The shaft of a 400 W motor carries the rotor, an inertia disc and the encoder. z = 0 is the mounting face, +z the output end.

- Output: 14 h6 to z = 30, for a 5 x 5 x 22.5 mm key (3 mm deep in the shaft) and an M5 screw, 10 mm deep.
- Seal for a 15 mm shaft: z = 2.7 to -4.3.
- Front bearing: bore 15, z = -7 to -18; inner ring 21.4 mm outside.
- Rotor core: bore 16, z = -24.5 to -68.5, pressed on from the rear.
- Disc: bore 14, z = -79.5 to -88.5, with a 4 x 4 x 8 mm key; it takes up to 2.3 N m.
- Rear bearing: bore 10, z = -92.5 to -100.5; inner ring 15.1 mm outside.
- Encoder hub: bore 8, from z = -100.5, 6 mm deep, held by an M3 screw.
- 245 N radial at z = 15; 3.8 N m peak; 5000 rpm.
- 100,000 a year.

Every part has to slide freely to its own seat, so the diameters rise from both ends to a 19.5 mm collar at z = -18 to -24.5. The front bearing stops on the collar's front, the core on its back. At 19.5 mm the collar touches only the bearing's inner ring; the 13 mm shoulder does the same at the rear.

C45 is turned from bar, hardened at the seal track and ground on its seats. Bending at the front bearing is 245 N × 27.5 mm on 15 mm, or 20 MPa, far below yield.

Bearing seats are 0.01 mm over the bore, the core seat 0.04 and the disc seat 0.02. The seal track is 14.94 mm, so the bearing passes over it untouched. The output keyway is 4.98 mm wide, to grip its key, and open at the shaft's end.

The rear bearing's seat ends 0.3 mm inside the ring, so the encoder hub clamps on the ring itself. The end stub is 7.995 mm, a close fit in the hub.

The model, in CadQuery:

```python
"""Shaft."""

import math
import cadquery as cq

LEAD_IN, EDGE_BREAK = 0.5, 0.15
TAP_DRILL = {2.5: 2.05, 3: 2.5, 4: 3.3, 5: 4.2}
TAP_RUN_OUT = 2
Z_FRONT_BEARING = -7
Z_STACK = -24.5
Z_DISC = -79.5
Z_REAR_BEARING = -92.5
FRONT_BEARING = (15, 35, 11)  # 6202: bore, outside, width
REAR_BEARING = (10, 26, 8)  # 6000
BEARING_GRIP = 0.01
SHAFT_D, SHAFT_OUT, END_THREAD, END_THREAD_L = 14, 30, 5, 10  # 14 h6
KEY_W = 5
KEYWAY_L = 25
KEYWAY_DEEP = 3
KEY_GRIP = 0.02
SHAFT_STEP, COLLAR_D, CORE_SEAT_D, NECK_D, DISC_SEAT_D, SHOULDER_D, STUB_D, STUB_PLAY = 4.5, 19.5, 16, 15.8, 14, 13, 8, 0.005
SEAL_TRACK_D, Z_TRACK_END = 14.94, -6  # within the seal's 15 h11; the bearing passes over it untouched
Z_STUB, Z_SHAFT_END = -100.2, -106
CORE_L = 44
CORE_GRIP = 0.04
DISC_T = 9
DISC_GRIP = 0.02
DISC_KEY_W = 4
DISC_KEY_L = 8
DISC_KEYWAY_DEEP = 2.5


def tan(degrees):
    return math.tan(math.radians(degrees))


def turned(points):
    """A half section of (radius, z) points, revolved about z."""
    return cq.Workplane("XZ").polyline(points).close().revolve(360, (0, 0), (0, 1))


def tapped_hole(d, deep, run_out=TAP_RUN_OUT):
    """A blind tapped hole down from z = 0, with the drill's run-out and point."""
    r, floor = TAP_DRILL[d] / 2, -deep - run_out
    return turned([(0, 0), (d / 2, 0), (d / 2, -deep), (r, -deep), (r, floor), (0, floor - r * tan(20))])


FRONT_HUB_END = Z_FRONT_BEARING - FRONT_BEARING[2]
Z_DISC_KEY = Z_DISC - DISC_T / 2
HUB_THREAD_L = 10
SHAFT_STEPS = [  # diameter, and where it ends, from the front
    (SHAFT_D, SHAFT_STEP), (SEAL_TRACK_D, Z_TRACK_END), (FRONT_BEARING[0] + BEARING_GRIP, FRONT_HUB_END), (COLLAR_D, Z_STACK), (CORE_SEAT_D + CORE_GRIP, Z_STACK - CORE_L),
    (NECK_D, Z_DISC), (DISC_SEAT_D + DISC_GRIP, Z_DISC - DISC_T), (SHOULDER_D, Z_REAR_BEARING), (REAR_BEARING[0] + BEARING_GRIP, Z_STUB), (STUB_D - STUB_PLAY, Z_SHAFT_END)]


def shaft_outline():
    """(radius, z) from the front end to the rear one; each seat has a lead-in on the side that its part comes from, and the shoulders keep their faces."""
    radii = [0, *[d / 2 for d, _ in SHAFT_STEPS], 0]
    points, start = [], SHAFT_OUT
    for before, (d, end), after in zip(radii, SHAFT_STEPS, radii[2:]):
        r, edge = d / 2, EDGE_BREAK if d in (SEAL_TRACK_D, COLLAR_D, NECK_D, SHOULDER_D) else LEAD_IN
        lead, tail = min(edge, r - before), min(edge, r - after)
        points += [(r - lead, start), (r, start - edge)] if lead > 0 else [(r, start)]
        points += [(r, end + edge), (r - tail, end)] if tail > 0 else [(r, end)]
        start = end
    return [p for p, q in zip(points, points[1:] + [(0, 0)]) if math.dist(p, q) > 1e-6]


shaft = turned([(0, SHAFT_OUT), *shaft_outline(), (0, Z_SHAFT_END)])

keyway = (
    cq.Workplane("ZX")
    .workplane(offset=SHAFT_D / 2 - KEYWAY_DEEP)
    .center(SHAFT_OUT, 0)
    .slot2D(2 * KEYWAY_L, KEY_W - KEY_GRIP)
    .extrude(KEY_W)
)
disc_keyway = (
    cq.Workplane("ZX")
    .workplane(offset=DISC_SEAT_D / 2 - DISC_KEYWAY_DEEP)
    .center(Z_DISC_KEY, 0)
    .slot2D(DISC_KEY_L, DISC_KEY_W)
    .extrude(DISC_KEY_W)
)
front_thread = tapped_hole(END_THREAD, END_THREAD_L).translate((0, 0, SHAFT_OUT))
rear_thread = tapped_hole(3, HUB_THREAD_L).rotate((0, 0, 0), (1, 0, 0), 180).translate((0, 0, Z_SHAFT_END))

result = shaft.cut(keyway).cut(disc_keyway).cut(front_thread).cut(rear_thread)
```
